An operator's panel has to sit on the front of a trolley's scanner column, in tunnels where water drips. We need the housing behind it, 30 a year.

Datum is the panel's centre on the column's front face. The column is 130 mm wide with 6 mm corners, so 118 mm of that face is flat. A window in the column starts 55 mm above; the column's foot is 100 mm below. The column's 4 mm wall has four M4 clearance holes in a 52 × 56 mm rectangle (56 upright), reached with a driver from behind, and a 24 mm hole at the centre. An M16 cable gland passes through that hole, must seal on the housing itself, and reaches 14 mm forward of the column's face.

The panel is 94 × 74 × 2 mm with 4 mm corners and M3 screws at 84 × 64 mm. Its buttons reach 23 mm behind its back face. It seals on a foam ring, 4 mm wide and 3 mm thick, which follows the edge but passes inside the corner screws. Loads are only finger pushes and knocks.

Thirty a year won't pay for a mould, and a folded box would need sealed seams. I print it in PA12 powder and paint it: one closed shell, with bosses and seal seat built in.

It is 110 × 92 mm, so it stays on the column's face and 9 mm below the window. At 66 mm deep, the panel's back lies 63 mm from the column. Buttons and gland take 23 and 14 of that, leaving 26 mm for wires.

The panel is let in by 1 mm and rests on four corner lands. Between and inside them runs a 2 mm deep seat for the foam. Tightening the M3 screws brings the panel down on the lands, so the 3 mm foam is always squeezed by a third.

Walls are 3 mm. Heat-set inserts take the screws; those for the column sit in blind bosses, so no screw hole leaks. The gland seals on the back wall, and a 3 mm hole underneath drains condensation.

The part in CadQuery (millimetres):

```python
"""Control box. z = 0 lies on the column, and the panel is let into the front."""

import cadquery as cq

GLAND_HOLE = 16.2
REBATE = (5, 2)


def grid(dx, dy):
    """The four corners of a hole pattern."""
    return [(sx * dx / 2, sy * dy / 2) for sx in (-1, 1) for sy in (-1, 1)]


BOX = (110, 92, 66)
BOX_WALL = 3
BOX_R = 8
BOX_SCREWS = grid(52, 56)
PANEL, PANEL_SCREWS = (94, 74, 2), grid(84, 64)
PANEL_SEAT = BOX[2] - PANEL[2] - 1
PANEL_LAND, PANEL_SEAL = 10, 4  # the panel goes down on four corner lands, and squeezes a foam gasket that passes inside them by a third


def holes(plane, spots, d, depth):
    """Plain holes that go down into a plane."""
    return plane.pushPoints(spots).circle(d / 2).extrude(-depth)


def level(z):
    return cq.Workplane("XY", origin=(0, 0, z))


def under(z):
    """A face that looks down; its x is the piece's and its y is turned round."""
    return cq.Workplane(cq.Plane(origin=(0, 0, z), xDir=(1, 0, 0), normal=(0, 0, -1)))


def slab(width, height, depth, z=0, radius=0):
    """A block with round corners that stands at a height."""
    block = level(z).rect(width, height).extrude(depth)
    return block.edges("|Z").fillet(radius) if radius else block


def inside_lands(inset, depth, z=0):
    """The panel's outline less its corner lands, sunk from a height."""
    wide, high, _ = PANEL
    side = 2 * (PANEL_LAND + inset)
    lands = level(z).pushPoints(grid(wide, high)).rect(side, side).extrude(-depth).edges("|Z").fillet(4 + inset)
    return slab(wide - 2 * inset, high - 2 * inset, -depth, z).cut(lands)


(wide, high, deep), seat, ledge = BOX, PANEL_SEAT, 8
result = (
    slab(wide, high, deep, radius=BOX_R)
    .faces(">Z").edges().fillet(3)
    .cut(slab(wide - 2 * BOX_WALL, high - 2 * BOX_WALL, seat - ledge - BOX_WALL, BOX_WALL, BOX_R - BOX_WALL))
    .cut(slab(PANEL[0] + 0.6, PANEL[1] + 0.6, deep - seat, seat, 4.3))
    .cut(inside_lands(-0.3, REBATE[1], seat))
    .cut(inside_lands(PANEL_SEAL, ledge, seat))
    .union(level(0).pushPoints(BOX_SCREWS).circle(5.5).extrude(11))
    .cut(holes(under(0), BOX_SCREWS, 5, 9))  # heat-set inserts, in blind holes
    .cut(holes(level(seat), PANEL_SCREWS, 4, 6))
    .cut(holes(under(0), [(0, 0)], GLAND_HOLE + 0.3, BOX_WALL))
    .cut(holes(cq.Workplane("XZ", origin=(0, -high / 2, 0)), [(0, deep / 2)], 3, BOX_WALL))  # drain
)
```
